The rear cover of a robot's column is screwed on, but the 2 mm sides of the front cover end in bare edges with nothing to screw into. This part gives the screws a hold. There is one inside each side's rear edge: 300 a year.

Datum is the side's inner face and the floor. The rear cover lies flat against the edges. Its 3.5 mm tapping screws sit 9 mm in from the side's inner face, at heights of 380, 810, 1,240 and 1,670 mm. The side runs from 340 mm to above 1,700 mm. Up to 355 mm a foot plate comes within about 20 mm of it. No fastener may show on the sides. Loads are small: the cover's weight, and a hand pressing buttons on it.

Two faces at right angles need joining, so a stock equal angle of 15 x 15 x 2 mm does it. One leg is bonded to the side, which keeps that face free of screws. The other lies flush with the edge and takes the rear cover's screws.

The holes are 2.7 mm, for the tapping screws to cut their own thread in the 2 mm wall. They lie 9 mm from the outer corner, which leaves 4.6 mm of metal to the leg's free edge.

The length of 1,330 mm puts the ends 20 mm beyond the outer screws. It starts at 360 mm, just above the foot plate, and gives a long bond line along the thin edge. The hole pattern is symmetrical about the middle, so the same piece, turned end for end, fits the other side. It is sawn from 6063-T6 and drilled in a jig.

The part in build123d (millimetres):

```python
"""Cover angle. One is bonded inside each rear edge of the front cover.
x runs inward from the side's inner face, y forward from its rear edge; z = 0 is the angle's middle, 1,025 mm above the floor."""

import math
from dataclasses import dataclass
from build123d import *

SHEET_T = 2
ANGLE_W = 15
ANGLE_HOLE = 9
PITCH = {2: .4, 2.5: .45, 3: .5, 4: .7, 5: .8, 6: 1, 8: 1.25, 10: 1.5}  # ISO 261, coarse


@dataclass(frozen=True)
class Bore:
    """A drilled hole: its mouth, its direction, its size and the depth that has this size."""
    at: tuple
    along: tuple
    d: float
    depth: float
    kind: str = "drill"  # or "tap" or "ream"
    blind: bool = False
    sink: float = 0  # diameter of a 90 degree countersink
    recess: tuple = ()  # diameter and depth of a counterbore
    spare: float = 2.5  # pitches of drilled hole under a blind thread

    drill_d = property(lambda h: h.d - PITCH[h.d] if h.kind == "tap" else h.d - 0.2 * (h.kind == "ream"))
    drill_depth = property(lambda h: h.depth + h.blind * (h.spare * PITCH[h.d] if h.kind == "tap" else 0.5 * (h.kind == "ream")))
    point = property(lambda h: h.drill_d / 2 / math.tan(math.radians(59)))


def spun(outline):
    """The solid of an (r, z) outline about z."""
    return Solid.revolve(Face(Wire.make_polygon([(r, 0, z) for r, z in outline])), 360, Axis.Z)


def drill(holes):
    """Cuts holes in the part that is being built; a blind one ends in the drill's point."""
    tools = []
    for h in holes:
        r, core = h.d / 2, h.drill_d / 2
        mouth = [(h.sink / 2, -0.3), (h.sink / 2, 0), (r, h.sink / 2 - r)] if h.sink else [(r, -0.3)]
        if h.recess:
            mouth = [(h.recess[0] / 2, -0.3), (h.recess[0] / 2, h.recess[1]), (r, h.recess[1])]
        below = [(core, h.depth), (core, h.drill_depth)] * (h.kind != "drill") + [(0, h.drill_depth + h.point)]
        end = [(r, h.depth), *below] if h.blind else [(r, h.depth + 0.5), (0, h.depth + 0.5)]
        tools.append(Plane(h.at, z_dir=h.along) * spun([(0, -0.3), *mouth, *end]))
    add(tools, mode=Mode.SUBTRACT)


ANGLE_L = 1330
ANGLE_PITCH = 430
ANGLE_SCREWS = [k * ANGLE_PITCH / 2 for k in (-3, -1, 1, 3)]


def cover_angle_holes():
    return [Bore((ANGLE_HOLE, 0, z), (0, 1, 0), 2.7, SHEET_T) for z in ANGLE_SCREWS]


with BuildPart() as angle:
    with BuildSketch():
        Polygon((0, 0), (ANGLE_W, 0), (ANGLE_W, SHEET_T), (SHEET_T, SHEET_T), (SHEET_T, ANGLE_W), (0, ANGLE_W), align=None)
    extrude(amount=ANGLE_L / 2, both=True)
    drill(cover_angle_holes())

result = angle.part
```
